Two of these guide the carbon brushes of a 110 V motor, one through the front wall of an earthed metal housing and one through the back: 10,000 a year. Each must keep the live brush insulated from the metal and let it be changed from outside. Distances are from the motor's axis.
- Housing: a 14 mm bore, opening at the wall's outer face, 41 mm out. An M4 set screw in the housing bears on the holder from below, 30.5 mm out.
- Brass liner: 6 x 7 mm outside, from 12 to 35 mm out. It guides the brush, and a lead is soldered to its side 16 mm out.
- Cap: M11 x 1, screwed in behind the brush and its spring, from 35.6 mm outward.
- Commutator: 20 mm across.

Expect warmth from the motor, carbon dust inside and coolant splash outside.

The holder stands between live brass and earthed metal, so it is moulded in flame-retardant, glass-filled PBT. The liner is put in the mould and the plastic formed round it, which fixes the brush's guide without another fastening.

The body fills the 14 mm bore and tapers slightly inward for draft. Four small ribs along its outer part stand 0.1 mm proud of the bore and crush as the holder is pressed in, so it sits without play. A flange, 15.6 mm across with two flats, stops against the wall and sets the depth.

The plastic ends 18 mm from the motor's axis. The last 6 mm of liner is therefore bare, and the lead can be soldered to it. At the outer end, the M11 x 1 thread runs from the liner out through the flange, 7.5 mm long, with about 1.5 mm of wall round it. The thread is wider than the liner, so the brush comes straight out once the cap is off.

The part in OpenSCAD (millimetres):

```openscad
// Brush holder. z is the distance from the motor's axis.

$fn = 96;
eps = 0.01;

FRONT = -55;  // the housing's front and back faces; the motor's axis is midway, at MID
BACK = 27;
MID = (FRONT + BACK) / 2;
LINER = [6, 7, 0.5];
LINER_ENDS = [12, 35];
HOLDER_D = 14;
HOLDER_START = 18;
HOLDER_FLANGE = [15.6, 14.3, 1.5];
CAP_THREAD = 11;
HOLDER_SEAT = BACK - MID;
HOLDER_SCREW_Y = 30.5;

r = HOLDER_D / 2;
ribbed = HOLDER_SCREW_Y - 2;

module rounded_rectangle(x, y, radius) {
    offset(r = radius)
        square([x - 2 * radius, y - 2 * radius], center = true);
}

module flange() {
    d = HOLDER_FLANGE[0];
    flats = HOLDER_FLANGE[1];
    t = HOLDER_FLANGE[2];
    translate([0, 0, HOLDER_SEAT])
        linear_extrude(t)
            intersection() {
                circle(d = d);
                square([d + 1, flats], center = true);
            }
}

module body() {
    rotate_extrude()
        polygon([
            [0, HOLDER_START],
            [r - 0.6, HOLDER_START],
            [r - 0.12, ribbed],
            [r, HOLDER_SEAT],
            [r, HOLDER_SEAT + eps],
            [0, HOLDER_SEAT + eps]
        ]);
}

module crush_ribs() {
    for (a = [45 : 90 : 315])
        rotate([0, 0, a])
            translate([r - 0.3, 0, ribbed])
                cylinder(r = 0.4, h = HOLDER_SEAT - ribbed + eps);
}

difference() {
    union() {
        flange();
        body();
        crush_ribs();
    }
    translate([0, 0, LINER_ENDS[1]])
        cylinder(d = CAP_THREAD, h = 10);
    linear_extrude(LINER_ENDS[1] + eps)
        rounded_rectangle(LINER[0], LINER[1], LINER[2]);
}
```
